The back of a bench power supply, 1,000 a year, closes a cover 196 x 57.5 mm inside and carries the connectors, with mains cord and D-sub plug each pushed in with up to 50 N. From its centre, seen from outside, 6-32 screws hold it to the chassis at (±91, 0) and to heat sinks at (±53.3, 22), (-40.6, -15) and (53.3, -15); it takes a C14 inlet at (72.6, 2.2) that needs a 20 x 27.5 mm opening and M3 screws 40 mm apart vertically, a breaker with a 9.5 mm neck and 0.8 mm flat at (40.3, 6.5), and a 15-way D-sub at (-70.2, -15) with posts 33.3 mm apart. A 40 mm fan at (-10.4, 8), with M3 screws on a 32 mm square and a 38 mm bore, blows out through it, and fingers must stay out (IP20).

A flat plate with many openings of different shapes is laser work, and no tool has to be paid for. I use aluminium 5052-H32, 1.5 mm thick, tumbled to break the edges.

The inlet sets the strength. It sits between supports 37.7 mm apart, so 50 N bends the panel with about 471 N mm. Beside the opening and its screw holes 21.9 mm of height is left, which gives 471 / (21.9 x 1.5² / 6) = 57 MPa, under a third of yield.

At 194.5 x 56.2 mm the plate has 0.65 mm or more of play all round in the cover. The fan blows through eight 8.7 mm holes on a 28 mm circle: too small for a finger, with 2 mm webs between them. The breaker's hole has a flat, so the neck cannot turn when its ring is tightened. Screw holes are 3.9 mm for 6-32 and 3.4 mm for M3.

CAD program (FreeCAD, mm):

```python
"""Rear panel."""

import math

import FreeCAD as App
import Part
from FreeCAD import Vector

M3_CLEAR = 3.4
PANEL_W, PANEL_H, PANEL_T, PANEL_R = 194.5, 56.2, 1.5, 3
NO6_CLEAR = 3.9
SIDE_X = 91
SINK_X, REG_SINK_X, SINK_LOW, SINK_HIGH = 53.3, -40.6, -15, 22
PANEL_SCREWS = [(-SIDE_X, 0), (SIDE_X, 0), (-SINK_X, SINK_HIGH), (SINK_X, SINK_HIGH), (REG_SINK_X, SINK_LOW), (SINK_X, SINK_LOW)]
FAN_AT = (-10.4, 8)
FAN_PITCH = 32
FAN_SCREWS = [(FAN_AT[0] + i * FAN_PITCH / 2, FAN_AT[1] + j * FAN_PITCH / 2) for i in (-1, 1) for j in (-1, 1)]
VENT_D, VENT_CIRCLE, VENTS = 8.7, 28, 8
BREAKER_AT = (40.3, 6.5)
BREAKER_NECK = 9.5
BREAKER_FLAT = 0.8
INLET_AT, INLET_PITCH, INLET_CUT = (72.6, 2.2), 40, (20, 27.5)  # IEC 60320 C14
INLET_SCREWS = [(INLET_AT[0], INLET_AT[1] + j * INLET_PITCH / 2) for j in (-1, 1)]
AUX_AT = (-70.2, -15)
AUX_POSTS = 33.3
POSTS = [(AUX_AT[0] + i * AUX_POSTS / 2, AUX_AT[1]) for i in (-1, 1)]

# Cutters stand 1 mm proud of the panel on both sides
CUT_Z0, CUT_Z1 = -PANEL_T - 1, 1


def box_between(x0, x1, y0, y1, z0=CUT_Z0, z1=CUT_Z1):
    return Part.makeBox(x1 - x0, y1 - y0, z1 - z0, Vector(x0, y0, z0))


def round_corners(solid, radius):
    """Fillet the upright edges of a prism."""
    return solid.makeFillet(radius, [e for e in solid.Edges if e.BoundBox.ZLength > PANEL_T / 2])


def hole(at, radius):
    return Part.makeCylinder(radius, CUT_Z1 - CUT_Z0, Vector(at[0], at[1], CUT_Z0))


def d_shape(width, height, radius):
    """The outline of a D-sub, wide side up."""
    top = width / 2
    bottom = top - height / math.tan(math.radians(80))
    points = [(-bottom, -height / 2), (bottom, -height / 2), (top, height / 2), (-top, height / 2)]
    wire = Part.makePolygon([Vector(x, y, CUT_Z0) for x, y in points + points[:1]])
    return round_corners(Part.Face(wire).extrude(Vector(0, 0, CUT_Z1 - CUT_Z0)), radius)


def flatted(d, flat, play=0):
    """A threaded neck, whose flat keeps it from turning in its panel."""
    return hole((0, 0), d / 2 + play).cut(box_between(-d, d, -d, flat - d / 2 - play))


panel = round_corners(box_between(-PANEL_W / 2, PANEL_W / 2, -PANEL_H / 2, PANEL_H / 2, -PANEL_T, 0), PANEL_R)

cuts = [hole(at, NO6_CLEAR / 2) for at in PANEL_SCREWS]
cuts += [hole(at, M3_CLEAR / 2) for at in FAN_SCREWS + INLET_SCREWS]
for i in range(VENTS):
    angle = math.radians(180 / VENTS + i * 360 / VENTS)
    at = (FAN_AT[0] + VENT_CIRCLE / 2 * math.cos(angle), FAN_AT[1] + VENT_CIRCLE / 2 * math.sin(angle))
    cuts.append(hole(at, VENT_D / 2))
cuts.append(flatted(BREAKER_NECK, BREAKER_FLAT, 0.15).translated(Vector(*BREAKER_AT, 0)))
inlet = box_between(-INLET_CUT[0] / 2, INLET_CUT[0] / 2, -INLET_CUT[1] / 2, INLET_CUT[1] / 2)
cuts.append(round_corners(inlet, 2).translated(Vector(*INLET_AT, 0)))
cuts.append(d_shape(28.8, 11, 3).translated(Vector(*AUX_AT, 0)))
cuts += [hole(at, 1.55) for at in POSTS]

result = panel.cut(cuts)
Part.show(result)
```
